- Carries the four flight batteries on top of a camera drone. 30 a year.
- Datum: the aircraft's middle, x to the right, y to the rear.
- Batteries: 65 wide (x), 190 long (y), 76 high, 1.95 kg each. Centres at x = ±53.5 and ±153.5, y = 3.
- Each is held by two straps, 20 wide and 1 thick, which go round battery and tray at y = −37 and 43. Under each strap lies a 50 × 25 hook-and-loop pad.
- Below stand eight posts with M3 threads: x = ±103.5 at y = −75, 5 and 85, and x = 0 at y = −75 and 85.
- Battery plugs rise behind it from y = 114.
- Load: 2.5 g on landing. Outdoors, dry.

The batteries need a flat, light floor that straps can pass through. One laser-cut sheet of 7075-T6, 2 mm thick, does that without bends or welds.

The outer batteries overhang their posts by 50 mm. At 2.5 g each weighs 48 N, so the sheet sees 48 × 50 = 2,400 N·mm over about 190 mm of width, or 19 MPa. Two millimetres is ample.

The sheet is 400 × 200 mm: 14 mm beyond the outer batteries, and clear of the plugs by 11 mm. Slots of 26 × 5 mm sit at the batteries' edges, so the straps pull straight down. Three 40 × 36 mm windows under each battery take out mass. They leave 36 mm strips between them, where the pads stick.

The model, in FreeCAD:

```python
"""Tray."""

import FreeCAD as App
import Part
from FreeCAD import Vector

PLATE_T = 2
M3_CLEAR = 3.4
PACK_SIZE, PACK_X, PACK_Y = (65, 190, 76), (-153.5, -53.5, 53.5, 153.5), 3
STRAP_Y = (-40, 40)
STRAP_W = 20
TRAY_SIZE = (400, 200)
POSTS = [(x, y) for x in (-103.5, 0, 103.5) for y in (-75, 5, 85) if (x, y) != (0, 5)]


def holes(d, points):
    return [Part.makeCylinder(d / 2, PLATE_T, Vector(x, y, 0)) for x, y in points]


def rounded_plate(x, y, length, width, radius):
    box = Part.makeBox(length, width, PLATE_T, Vector(x - length / 2, y - width / 2, 0))
    corners = [e for e in box.Edges if e.BoundBox.ZLength > PLATE_T / 2]
    return box.makeFillet(radius, corners)


def strap_slot(x, y, length, width):
    r = width / 2
    h = length / 2 - r
    a, b = Vector(x + r, y - h, 0), Vector(x + r, y + h, 0)
    c, d = Vector(x - r, y + h, 0), Vector(x - r, y - h, 0)
    wire = Part.Wire([
        Part.LineSegment(a, b).toShape(),
        Part.Arc(b, Vector(x, y + h + r, 0), c).toShape(),
        Part.LineSegment(c, d).toShape(),
        Part.Arc(d, Vector(x, y - h - r, 0), a).toShape(),
    ])
    return Part.Face(wire).extrude(Vector(0, 0, PLATE_T))


plate = rounded_plate(0, PACK_Y, *TRAY_SIZE, 10)
cuts = holes(M3_CLEAR, POSTS)
cuts += [
    strap_slot(x + side * (PACK_SIZE[0] / 2 + 1.5), PACK_Y + y, STRAP_W + 6, 5)
    for x in PACK_X for y in STRAP_Y for side in (-1, 1)
]
cuts += [rounded_plate(x, PACK_Y + y, 40, 36, 8) for x in PACK_X for y in (-72, 0, 72)]

result = plate.cut(cuts)
Part.show(result)
```
